Under a kitchen tap, the pull-out hose needs a smooth way down past four fixed 9 mm hoses, and its return weight needs something to stop against when the hose is fully out. Take the underside of the tap's valve block as z = 0: there the guide enters an M16 x 1 hole, threaded for 11 mm, with a seat 13 mm up and a 13.5 mm hole beyond it. It then runs through a shank of 30 mm bore, whose axis lies 6.8 mm to one side and whose open end is at z = -114. The hose is 11 mm thick and its plug 12.5 mm. The weight is 45 mm across and 600 g, and the fixed hoses need some 50 mm below the shank to bend out of its path. The place is damp, and 20,000 guides are needed a year.

The plug sets the bore and the tapped hole sets the outside, so this is a 16 x 13 mm tube, turned from CW617N brass. That leaves 0.5 mm round the plug on the diameter and 0.2 mm to the shank's wall.

The guide is 180 mm long and ends at z = -167, 53 mm below the shank. If it ended at the shank's mouth, the weight would strike the fixed hoses before they had bent away.

Its top is a plain nose, 14.8 mm across and 3 mm long, which passes the thread and seats at the hole's floor, so the seat fixes the depth and not the thread's run-out. The wall is only 0.9 mm there and at the thread's root, and 0.4 mm at the upper lip, which is enough for an axial knock from 600 g. Both mouths of the bore open by 0.5 mm a side over 1.5 mm, so that neither hose nor plug catches an edge.

The part in CadQuery (millimetres):

```python
"""Hose guide. z = 0 is the top of its nose, 13 mm above the valve block's underside.
BLOCK_Z0 and GUIDE_END are heights from the worktop's face, which lies 52 mm below that underside."""

import cadquery as cq

BLOCK_Z0 = 52
GUIDE_D = 16
GUIDE_BORE = 13
GUIDE_IN = 13
GUIDE_NOSE = 3
GUIDE_END = -115


def turned(profile):
    """Revolves (radius, z) points about z."""
    return cq.Workplane("XZ").polyline(profile).close().revolve(360, (0, 0), (0, 1))


def guide_profile():
    """From the nose, which seats in the block (z = 0), down to the end that stops the weight."""
    r, length = GUIDE_D / 2, BLOCK_Z0 + GUIDE_IN - GUIDE_END
    return [(r - 0.6, 0), (r - 0.6, -GUIDE_NOSE), (r, -GUIDE_NOSE - 0.6), (r, -length)]


profile, bore = guide_profile(), GUIDE_BORE / 2
end = profile[-1][1]
guide = turned([(bore, -1.5), (bore + 0.5, 0), *profile, (bore + 0.5, end), (bore, end + 1.5)])

result = guide
```
